- Seat for a linear axis on top of a sheet-metal housing. Two seats carry each axis, which is aligned on them and then clamped.
- Datum: the axis's centre line and the seat's middle along it.
- Above: an aluminium profile with a flat underside 65 mm wide. A clamp bar, 76 mm long, holds it down on each side. The bar's heel stands 46.5 to 50.5 mm from the centre line. Its two M5 screws are 42 mm from the centre line, 56 mm apart, and reach 8.5 mm below the profile.
- Below: the housing's top, with four M5 threads, 48 mm apart along the axis and 36 mm across. There are clearance holes under the clamp screws. At some seats the housing ends 37 mm from the centre line on one side.
- Load: 120 N of weight and 110 N of thrust along the axis, besides the clamps' pull.
- Dry workshop. 800 a year.

The housing's own threads lie under the profile, so they can't hold the clamps. A plate between the two solves that: it is screwed down first, and then offers threads where the clamps need them.

The inner screws must not touch the profile, so they are countersunk. A countersink for M5 is 3 mm deep, and in a 5 mm plate that leaves 2 mm under the cone. The same 5 mm gives the clamp screws six turns of thread.

The plate is 102 mm wide, so it reaches 51 mm from the centre line and carries the heel of each clamp. Where the housing stops at 37 mm the plate bridges the last 14 mm, which sheet could not do. Its length of 76 mm equals the clamps'.

It is laser-cut from S235, tapped, tumbled and blackened. Blackening adds almost no thickness, so the seat stays flat and the threads stay free.

The model, in build123d:

```python
"""Module shoe."""

from build123d import *

SHOE = (76, 102, 5)
SHOE_SCREWS = (48, 36)
TOE_SCREW_Y = 42
Y_TOE = (76, 56)
UP = (0, 0, 1)
FRONT = (1, 0, 0)
FAR = (0, 1, 0)
UNDER = (Align.CENTER, Align.CENTER, Align.MAX)
CLEAR = {3: 3.4, 4: 4.5, 5: 5.5, 6: 6.6}
COUNTERSINK = {4: 9.4, 5: 11.6}


def at(x, y, z, way=UP, x_way=None):
    """A place whose z axis points the given way."""
    return Plane((x, y, z), x_dir=x_way or (FAR if abs(way[0]) == 1 else FRONT), z_dir=way).location


def grid(dx, dy, centre=(0, 0)):
    """The corners of a hole pattern: four, or two if one pitch is 0."""
    return sorted({(centre[0] + i * dx / 2, centre[1] + k * dy / 2) for i in (-1, 1) for k in (-1, 1)})


def on_z(points, z, way=UP):
    return [at(x, y, z, way) for x, y in points]


def holes(places, d, depth):
    with Locations(*places):
        Cylinder(d / 2, depth, align=UNDER, mode=Mode.SUBTRACT)


def countersinks(places, d, mouth):
    with Locations(*places):
        Cone(d / 2, mouth / 2, (mouth - d) / 2, align=UNDER, mode=Mode.SUBTRACT)


with BuildPart() as shoe:
    with BuildSketch():
        RectangleRounded(*SHOE[:2], 2)
    extrude(amount=SHOE[2])
    holes(on_z(grid(*SHOE_SCREWS), SHOE[2]), CLEAR[5], SHOE[2])
    countersinks(on_z(grid(*SHOE_SCREWS), SHOE[2]), CLEAR[5], COUNTERSINK[5])
    holes(on_z(grid(Y_TOE[1], 2 * TOE_SCREW_Y), SHOE[2]), 5, SHOE[2])

result = shoe.part
```
